Once a coffee mill's fineness is set, this part ties the adjusting nut to the spindle so that both turn together. Measure down from the spindle's 9 mm shoulder. On the shoulder stands a key, 7.5 mm across with two flats 6.1 mm apart and 2 mm high, then an M6 stud on which a cap and an 18 mm washer clamp the part. The nut's flange is 31 mm across and 3 mm thick, with notches 8.2 mm wide that reach in to an 11 mm radius. Its top lies from 23 mm (coarsest) to 26.25 mm (finest) below the shoulder. At the coarsest setting the fixed bracket comes up to 37 mm below in the notches' path, and the part sweeps over it; only the bracket's boss under the nut, 23 mm across, rises higher, to 32 mm below. In a jam the nut drags with 75 N at 14 mm radius. Users lift the part by hand to reset it; 1,500 a year.

A flat collar with one leg bent down does the job in one piece. I laser-cut it from 2.28 mm S355 sheet, bend it once over an inner radius of one thickness, and brown it.

The leg is 35 mm long. At the finest setting the flange's underside is 29.25 mm down, so the leg still passes through it. At the coarsest it clears the bracket below it by 2 mm and the boss beside it by 1.5 mm. The leg's inner face is 13 mm from the axis, so the whole thickness lies within the notch. It is 7.8 mm wide, with a rounded tip that finds the notch easily.

Taking the full 28 mm lever, 75 N gives 75 × 28 / 23.1 mm³ = 91 MPa, well under the steel's 355 MPa yield.

The collar is 17.5 mm wide. Its hole has flats 6.3 mm apart, which stop it turning on the spindle. The sheet is thicker than the key is high, so the washer presses on the collar and not on the key.

The part in OpenSCAD (millimetres):

```openscad
// Lock finger.

$fn = 96;

LOCK_T = 2.28;
LOCK_W = 17.5;
LOCK_BEND = 2.28;
FINGER_R = 13;
FINGER_W = 7.8;
FINGER_L = 35;  // the finger is short enough to pass over the bracket at the coarsest setting
SHOULDER_DROP = 4.5;
KEY_D = 7.5;
KEY_FLATS = 6.1;

END_R = LOCK_W / 2 - 0.05;
SHOULDER_R = 5;
TIP_R = 3.5;
eps = 0.01;

function arc(c, r, from, to, steps = 24) =
    [for (i = [0 : steps])
        let (a = from + (to - from) * i / steps)
        c + r * [cos(a), sin(a)]];

// Side view, y across and z up
module lock_profile() {
    bend = [-FINGER_R + LOCK_BEND, -LOCK_BEND];
    polygon(concat(
        [[LOCK_W / 2, 0], [LOCK_W / 2, LOCK_T]],
        arc(bend, LOCK_BEND + LOCK_T, 90, 180),
        [[-FINGER_R - LOCK_T, -FINGER_L], [-FINGER_R, -FINGER_L]],
        arc(bend, LOCK_BEND, 180, 90)
    ));
}

// Top view, with the rounded end at +y
module lock_outline() {
    hull() {
        for (side = [1, -1])
            translate([side * (LOCK_W / 2 - END_R), LOCK_W / 2 - END_R])
                circle(r = END_R);
        translate([-LOCK_W / 2, -FINGER_R - LOCK_T - 1])
            square([LOCK_W, 1]);
    }
}

module lock() {
    intersection() {
        rotate([90, 0, 90])
            linear_extrude(LOCK_W + 2, center = true)
                lock_profile();
        translate([0, 0, -FINGER_L - 1])
            linear_extrude(FINGER_L + LOCK_T + 2)
                lock_outline();
    }
}

// Clears both sides of the finger and rounds its tip
module shoulders() {
    rotate([90, 0, 0])
        linear_extrude(20)
            for (side = [0, 1]) mirror([side, 0]) {
                translate([FINGER_W / 2 + 10, -SHOULDER_DROP - 30])
                    offset(r = SHOULDER_R)
                        square([20 - 2 * SHOULDER_R, 60 - 2 * SHOULDER_R], center = true);
                translate([FINGER_W / 2 - TIP_R, -FINGER_L + TIP_R])
                    difference() {
                        translate([0, -TIP_R - eps])
                            square(TIP_R + eps);
                        circle(r = TIP_R);
                    }
            }
}

module key() {
    translate([0, 0, -eps])
        linear_extrude(LOCK_T + 2 * eps)
            intersection() {
                circle(r = KEY_D / 2 + 0.1);
                square([KEY_FLATS + 0.2, KEY_D + 1], center = true);
            }
}

difference() {
    lock();
    shoulders();
    key();
}
```
